Two of these plates, one on each side of a gear sector, drive a finger of a robot's gripper and share 7 N·m. With the pivot as origin, the plate is pressed on a 6 mm dowel there and on a 3 mm dowel at x = −1.5, y = 8 mm, which enters it by 3.7 mm with a 0.3 mm chamfer at its end, and at x = 2, y = 31 it carries the 8 mm spigot of the finger's knuckle pin, held by an M5 button screw; between the sector's hub and the case there is 5.3 mm of room. Chips and coolant get at it, and 12,000 are needed each year.

Each plate takes 3.5 N·m. The small dowel lies 8.1 mm from the pivot, so it presses with 3,500 / 8.1 = 430 N, which is 42 MPa on the 3 × 3.4 mm of the hole that its full diameter bears on. Aluminium 6061-T6 bears that easily, so steel would only add weight.

The plate is 5 mm thick and leaves 0.3 mm to the case. Both ends are rounded to 8.5 mm radius. Bending is greatest at the small dowel, where 3.5 × 23 / 31 = 2.6 N·m gives about 8 MPa. A third corner of the same radius widens the plate on the side away from the finger.

It is milled from bar in one flat outline. The dowel holes are reamed 0.02 mm under size for the press fit and the knuckle hole to 8 mm. Hard anodising protects it against chips. All three holes are plugged meanwhile: a coat 0.03 mm thick would take 0.03 mm off their diameters, and the knuckle pin's spigot has only 0.02 mm of play.

CAD program (FreeCAD, mm):

```python
"""Crank. Its pivot, the brief's origin, lies here at x = 58, y = 29; the plate lies on z = 0."""

import FreeCAD as App
import Part
from FreeCAD import Vector

TIGHT = 0.02  # a pressed dowel's hole is reamed so much under size
CRANK_PIVOT = Vector(58, 29, 0)
KNUCKLE = Vector(60, 60, 0)
CRANK_DOWEL = Vector(-1.5, 8, 0)
LINK_T = 5
SPIGOT_R = 4


def belt(radius, *centres):
    """A face that wraps circles of one radius in turn, anticlockwise."""
    sides = []
    for a, b in zip(centres, centres[1:] + centres[:1]):
        span = b - a
        sides.append(Vector(span.y, -span.x, 0).normalize())
    edges = []
    for i, at in enumerate(centres):
        before, after = sides[i - 1], sides[i]
        middle = (before + after).normalize()
        following = centres[(i + 1) % len(centres)]
        edges.append(Part.Arc(at + before * radius, at + middle * radius, at + after * radius).toShape())
        edges.append(Part.LineSegment(at + after * radius, following + after * radius).toShape())
    return Part.Face(Part.Wire(edges))


def crank():
    plan = belt(8.5, CRANK_PIVOT, KNUCKLE, KNUCKLE - Vector(7.3, 8, 0))
    piece = plan.extrude(Vector(0, 0, LINK_T))
    holes = [(CRANK_PIVOT, 6 - TIGHT), (CRANK_PIVOT + CRANK_DOWEL, 3 - TIGHT), (KNUCKLE, 2 * SPIGOT_R)]
    for point, d in holes:
        piece = piece.cut(Part.makeCylinder(d / 2, LINK_T, point))
    return piece


result = crank()
Part.show(result)
```
